A toothed-belt pulley must be carried 23.2 mm in front of a robot drive's output face, and this part bridges the distance. From that face, the drive offers a 24 mm pilot bore, six M4 threads, every 60° from 0°, and two 4 mm dowels, at 90° and 210°, all at 17.5 mm radius; M4 × 55 screws and long dowels pass through pulley and hub alike. The pulley has a 27 mm centring bore, and its belt, 59.4 mm across the back, needs guiding on the hub's side. A 50 × 65 × 7 ball bearing sits from 1 to 8 mm and takes 1,310 N of belt pull in a fixed direction while its inner ring turns. Beyond it the parts run in a 64.5 mm bore. Peak torque at the drive's output is 92 Nm, and 100 hubs are made a year.

Everything here is coaxial, so the hub is turned from 7075-T6 and then drilled. Spigots of 24 and 27 mm, each 2 mm long, centre it on the drive and centre the pulley on it.

The inner ring turns under a load that stands still, so it could creep on a loose seat. The journal is 50.015 mm for a light press. A 53 mm shoulder behind it touches the inner ring only.

Past the bearing the hub narrows to 43 mm, which leaves 1.75 mm outside the screw holes. At the pulley it widens to a 60 mm flange, 1.5 mm thick: just higher than the belt's back, and 2.25 mm clear of the surrounding bore. A 0.6 mm chamfer toward the belt ends the flat face at 58.8 mm, so it guides all but the outermost 0.3 mm of the belt's edge.

Six screws at 5 kN and a friction of 0.15 hold 79 Nm. The dowels take the last 13 Nm at peak, 13/(2 × 0.0175) = 370 N each.

CAD program (build123d, mm):

```python
"""Pulley hub."""

import math
from build123d import *

CLEAR = {3: 3.4, 4: 4.5, 5: 5.5, 6: 6.6}
LEAD_IN = 0.4
SLIP = 0.04
TIGHT = 0.015  # a ball bearing's pressed ring has this much interference
PIN_ROOM = 0.03  # the holes that slip over the dowels are reamed this much over size
MOUNT_ANGLES = range(0, 360, 60)
KEY_ANGLES = (90, 210)
OUTPUT_RADIUS = 17.5
PILOT = 24
PILOT_LENGTH = 2
KEY = 4
KEY_HOLE = KEY + PIN_ROOM
ROOT_WIDTH = 68
ROOT_BEARING = (50, 65, 7)
PULLEY_WIDTH = 21.6
PULLEY_BORE = 27
PULLEY_HUB_NECK, PULLEY_HUB_BORES, BELT_FLANGE, BELT_FLANGE_THICKNESS = 43, (21, 24), 60, 1.5


def polar(radius, angle):
    return radius * math.cos(math.radians(angle)), radius * math.sin(math.radians(angle))


def ring(radius, angles):
    return [polar(radius, a) for a in angles]


def path_of(profile):
    """A turned piece's outline. A corner is (r, z) or (r, z, chamfer); a lone number is the radius of an arc to the next corner."""
    corners = [p for p in profile if isinstance(p, tuple)]
    path = []
    for p in profile:
        if isinstance(p, tuple) and len(p) == 3:
            k = corners.index(p)
            here = Vector(p[:2])
            path += [here + (Vector(q[:2]) - here).normalized() * p[2] for q in (corners[k - 1], corners[(k + 1) % len(corners)])]
        else:
            path.append(Vector(p) if isinstance(p, tuple) else p)
    return path


def section(profile):
    path = path_of(profile)
    with BuildSketch(Plane.XZ) as sketch:
        with BuildLine():
            for k, p in enumerate(path):
                after = path[(k + 1) % len(path)]
                if not isinstance(p, Vector):
                    RadiusArc(path[k - 1], after, p)
                elif isinstance(after, Vector):
                    Line(p, after)
        make_face()
    return sketch.sketch


def drill(points, d, start, end, plane=Plane.XY):
    """Round holes along the plane's normal, between two heights."""
    with Locations(*[plane.location * Pos(x, y, (start + end) / 2) for x, y in points]):
        Cylinder(d / 2, abs(end - start), mode=Mode.SUBTRACT)


OUTPUT_SCREWS, OUTPUT_KEYS = ring(OUTPUT_RADIUS, MOUNT_ANGLES), ring(OUTPUT_RADIUS, KEY_ANGLES)


def output_holes(thickness, plane=Plane.XY):
    """The holes of a link that sits on an actuator's output."""
    drill(OUTPUT_SCREWS, CLEAR[4], 0, thickness, plane)
    drill(OUTPUT_KEYS, KEY_HOLE, 0, thickness, plane)


PULLEY_HUB_LENGTH = (ROOT_WIDTH - PULLEY_WIDTH) / 2


def pulley_hub_profile():
    top, journal, neck, seat = PULLEY_HUB_LENGTH, (ROOT_BEARING[0] + TIGHT) / 2, PULLEY_HUB_NECK / 2, 1 + ROOT_BEARING[2]
    pilot_in, pilot_out, narrow, wide = (PILOT - SLIP) / 2, (PULLEY_BORE - SLIP) / 2, *(d / 2 for d in PULLEY_HUB_BORES)
    return [(narrow, -PILOT_LENGTH), (pilot_in, -PILOT_LENGTH, LEAD_IN), (pilot_in, 0), (journal, 0, LEAD_IN), (journal, seat), (journal + 1.5, seat), (journal + 1.5, seat + 1.5),
            (neck, seat + 1.5), (neck, top - BELT_FLANGE_THICKNESS), (BELT_FLANGE / 2, top - BELT_FLANGE_THICKNESS), (BELT_FLANGE / 2, top, 0.6), (pilot_out, top),
            (pilot_out, top + PILOT_LENGTH, LEAD_IN), (wide, top + PILOT_LENGTH), (wide, PILOT_LENGTH), (narrow, PILOT_LENGTH)]


with BuildPart() as part:
    revolve(section(pulley_hub_profile()), Axis.Z)
    output_holes(PULLEY_HUB_LENGTH)

result = part.part
```
